A small hook locks the lever of a pallet stopper and needs a light spring to swing it forward. Origin is the hook's pivot axis, at the side face of the iron holder; y is forward, z up.

The hook turns on a 10 mm spacer. It is 3 mm sheet, and its inner face is 6.6 mm out from the holder. In its back edge is a notch, whose root lies at y = -10.9, z = 12.2 when the hook is released. From there it swings 20° forward to lock, or 13° further back by hand. The holder has a flat top at z = 6, which runs back past y = -18.

About 0.03 N m is enough, as the hook weighs 33 g. It follows every stop, six times a minute. The spring must stay on when the hook is flicked by thumb. 5,000 a year.

The spacer is already there, so a torsion spring round it takes no extra room. It is coiled from 0.8 mm spring wire and stress relieved.

The fitted mean coil diameter of 12 mm leaves 0.6 mm all round the spacer. About three and a half coils at 0.95 mm pitch take 4.2 mm of the 6.6 mm gap, and the open pitch keeps them from rubbing.

The rate is 206,000 x 0.8⁴ / (64 x 12 x 3.56) = 31 N mm per radian, so winding it up by 60° gives 0.03 N m. Coiled to the shape in which it sits on the released hook, it would give no torque there. So it is drawn and coiled with the hook's leg 60° further forward: 3.39 coils of 12.6 mm mean diameter, which close to 3.56 coils of 12 mm when fitted.

One leg reaches 14 mm back and bends 4 mm over the holder's flat top, which takes the reaction. The other rises to the notch, crosses the hook's edge there and turns in over its outer face. Both legs are thus held sideways as well, and need no drilled holes.

The part in CadQuery (millimetres):

```python
"""Latch spring, drawn free, as it is coiled: fitting it to the released hook winds it up by 60°.

x is forward, y up and z toward the holder. The origin lies on the hook's pivot axis, 1.4 mm out from the holder's side face."""

from math import acos, atan2, cos, degrees, hypot, radians, sin
import cadquery as cq

TAIL_H = 15.5
TAIL_LATCH_X = -21.5
LATCH_H = 9.5
LATCH_T = 3
LATCH_BOSS_R = 8.5
LATCH_OPEN = 20
THUMB_Y = -1
THUMB_Z = (46, 53.5)
LATCH_BACK = [(-LATCH_BOSS_R, 0, 0), (-LATCH_BOSS_R, 11, 6), (0.5, 39, 6), (0.5, THUMB_Z[0], 1.2), (THUMB_Y, THUMB_Z[0], 0)]
SPRING_NOTCH_Z = 15.5
SPRING_NOTCH_DEPTH = 1
SPACER_L = 6.5
LATCH_WIRE = 0.8
LATCH_COIL_R = 6
LATCH_COIL_PITCH = 0.95
LATCH_COILS = 3  # whole coils, when fitted like the radius and pitch above
LATCH_PRELOAD = 60
LATCH_SPRING_X, LATCH_SPRING_REACH, LATCH_HOOK_L = -1.4, 14, 4
LATCH_X = TAIL_LATCH_X - SPACER_L - 0.1


def turned(v, angle):
    """The vector turned about Z by an angle in degrees."""
    c, s = cos(radians(angle)), sin(radians(angle))
    return cq.Vector(v.x * c - v.y * s, v.x * s + v.y * c, v.z)


def spring_notch():
    """The root of the notch in the latch's back edge, and the way into the metal there."""
    low, high = (cq.Vector(*corner[:2]) for corner in LATCH_BACK[1:3])
    inward = turned((high - low).normalized(), -90)
    return low + (high - low) * ((SPRING_NOTCH_Z - low.y) / (high.y - low.y)) + inward * SPRING_NOTCH_DEPTH, inward


def winding(first, last, radius, pitch, coils):
    """A coil about Z between two legs that run off at a tangent. first and last: each leg's corners, from the coil outward,
    with z counted from that end of the coil. Gives both legs with their roots, and the coil's start and sweep in degrees."""
    start = degrees(atan2(first[0][1], first[0][0]) + acos(radius / hypot(*first[0][:2])))
    end = degrees(atan2(last[0][1], last[0][0]) - acos(radius / hypot(*last[0][:2])))
    turn = (end - start) % 360 + 360 * coils
    rise, spoke = cq.Vector(0, 0, pitch * turn / 360), cq.Vector(radius, 0, 0)
    return ([*[cq.Vector(*p) for p in first[::-1]], turned(spoke, start)],
            [turned(spoke, end) + rise, *[cq.Vector(*p) + rise for p in last]], start, turn)


def torsion_spring(wire, radius, pitch, lead_in, lead_out, start, turn):
    steps = round(turn / 20)
    points = [turned(cq.Vector(radius, 0, pitch * turn / 360 * k / steps), start + turn * k / steps) for k in range(steps + 1)]
    tangents = [(lead_in[-1] - lead_in[-2]).normalized(), (lead_out[1] - lead_out[0]).normalized()]
    coil = cq.Edge.makeSpline(points, tangents=tangents, scale=False)
    leg_in, leg_out = (cq.Wire.makePolygon(leg).fillet(2 * wire) for leg in (lead_in, lead_out))
    path = cq.Wire.assembleEdges([*leg_in.Edges(), coil, *leg_out.Edges()])
    return (
        cq.Workplane(cq.Plane(origin=lead_in[0], normal=lead_in[1] - lead_in[0]))
        .circle(wire / 2)
        .sweep(path, transition="transformed")
    )


def latch_winding():
    """One leg lies on the holder's tail, the other hooks into the notch in the latch's back edge."""
    root, inward = spring_notch()
    touch = turned(root - inward * (LATCH_WIRE / 2), LATCH_OPEN)
    tip = touch + turned(inward, LATCH_OPEN) * (LATCH_HOOK_L - LATCH_WIRE)
    rest = (-LATCH_SPRING_REACH, TAIL_H - LATCH_H + LATCH_WIRE / 2)
    first, sizes = [(*rest, 0), (*rest, LATCH_HOOK_L - LATCH_SPRING_X)], (LATCH_COIL_R, -LATCH_COIL_PITCH, LATCH_COILS)
    coil_end = winding(first, [touch.toTuple()], *sizes)[1][0].z
    over = LATCH_X - LATCH_T - 1.3 * LATCH_WIRE - LATCH_SPRING_X - TAIL_LATCH_X - coil_end
    return winding(first, [touch.toTuple(), (touch.x, touch.y, over), (tip.x, tip.y, over)], *sizes)


def free_winding():
    """The fitted spring let go: the hook's leg swings forward, and the same wire makes fewer, wider coils.
    Gives the coil's radius and pitch, then the same as winding."""
    lead_in, lead_out, start, fitted = latch_winding()
    turn = fitted - LATCH_PRELOAD
    radius, pitch = LATCH_COIL_R * fitted / turn, LATCH_COIL_PITCH * fitted / turn
    wider = cq.Vector(radius - LATCH_COIL_R, 0, 0)
    return (radius, -pitch, [p + turned(wider, start) for p in lead_in],
            [turned(p, -LATCH_PRELOAD) + turned(wider, start + turn) for p in lead_out], start, turn)


result = torsion_spring(LATCH_WIRE, *free_winding())
```
